To pull a fan tray out of its bay, a hand needs a bar that folds flat against the tray's front and bears 150 N. It turns on two 2.5 mm pins, 64 mm apart, 9.25 mm ahead of the front panel and 30.5 mm above the tray's underside, below which it must not hang. Each pin crosses a fork with a 2.8 mm slot, whose floor is 3.6 mm behind the pin and whose ends are 3.25 mm ahead of it; the fork's square upper end is the stop when the bar points straight out. The fork's underside is 3.25 mm below the pin, and its lower front corner is rounded to 3 mm so that the bar can swing past. A soft sleeve brings the grip to 8 mm across. Fingers need 20 mm between panel and grip when it is raised, and folded it may stand 18 mm off the panel. Yearly need: 5,000.

A U bent from 6.5 mm rod, mild steel S235, nickel plated, does this in one piece. The crossbar's centre is 22 mm from the pivots. Raised, that leaves 9.25 + 22 − 4 = 27 mm for the fingers. Folded, the grip stands 13.3 mm off the panel and ends 4.5 mm above the tray's underside.

With the pull at mid-span the bending moment is at most 150 × 64 / 4 = 2,400 N·mm. In this rod that is 89 MPa, against a yield of 235. The corners are bent to 10 mm on the centreline, about 1.5 rod diameters.

The ends are milled to tangs 2.6 mm thick, 0.1 mm clear on each side in the slots, and rounded so that they turn in the forks. The 2.6 mm eyes run free on the pins and are drilled in line. The shoulders start 3.45 mm from the pivot, so they clear the fork ends by 0.2 mm, pass the rounded lower corners, which reach 3.35 mm from the pivot, by 0.1 mm, and meet the stop just past 90 degrees.

CAD program (OpenSCAD, mm):

```openscad
// Bail. Hanging from its pivot, the x axis.

$fn = 96;

POST_X = 32;
KNUCKLE_R = 3;
BAIL_D = 6.5;
BAIL_DROP = 22;
BAIL_R = 10;
TANG_W = 2.6;
SHOULDER = 3.45;
PIN_EYE = 2.6;

end = BAIL_D / 2;
eps = 0.01;

module rod() {
    for (m = [0, 1]) mirror([m, 0, 0]) {
        translate([POST_X, 0, -BAIL_DROP + BAIL_R - eps])
            cylinder(d = BAIL_D, h = end + BAIL_DROP - BAIL_R + 2 * eps);
        translate([POST_X - BAIL_R, 0, -BAIL_DROP + BAIL_R])
            rotate([90, 0, 0])
                rotate(-90)
                    rotate_extrude(angle = 90)
                        translate([BAIL_R, 0]) circle(d = BAIL_D);
    }
    translate([0, 0, -BAIL_DROP])
        rotate([0, 90, 0])
            cylinder(d = BAIL_D, h = 2 * (POST_X - BAIL_R + eps), center = true);
}

module cheeks() {
    for (x = [-POST_X, POST_X], s = [-1, 1])
        translate([x + s * (TANG_W + BAIL_D) / 2, 0, -SHOULDER + BAIL_D])
            cube([BAIL_D, 2 * BAIL_D, 2 * BAIL_D], center = true);
}

// profile across the pivot, rounded at the top
module knuckle() {
    hull() {
        for (s = [-1, 1])
            translate([s * (end - KNUCKLE_R), end - KNUCKLE_R]) circle(r = KNUCKLE_R);
        translate([-end, -end]) square([BAIL_D, BAIL_D - KNUCKLE_R]);
    }
}

module corners() {
    rotate([90, 0, 90])
        linear_extrude(4 * POST_X, center = true)
            difference() {
                translate([-BAIL_D, end - KNUCKLE_R])
                    square([2 * BAIL_D, BAIL_D - end + KNUCKLE_R]);
                knuckle();
            }
}

module pin_eye() {
    rotate([0, 90, 0])
        cylinder(d = PIN_EYE, h = 4 * POST_X, center = true);
}

difference() {
    rod();
    cheeks();
    corners();
    pin_eye();
}
```
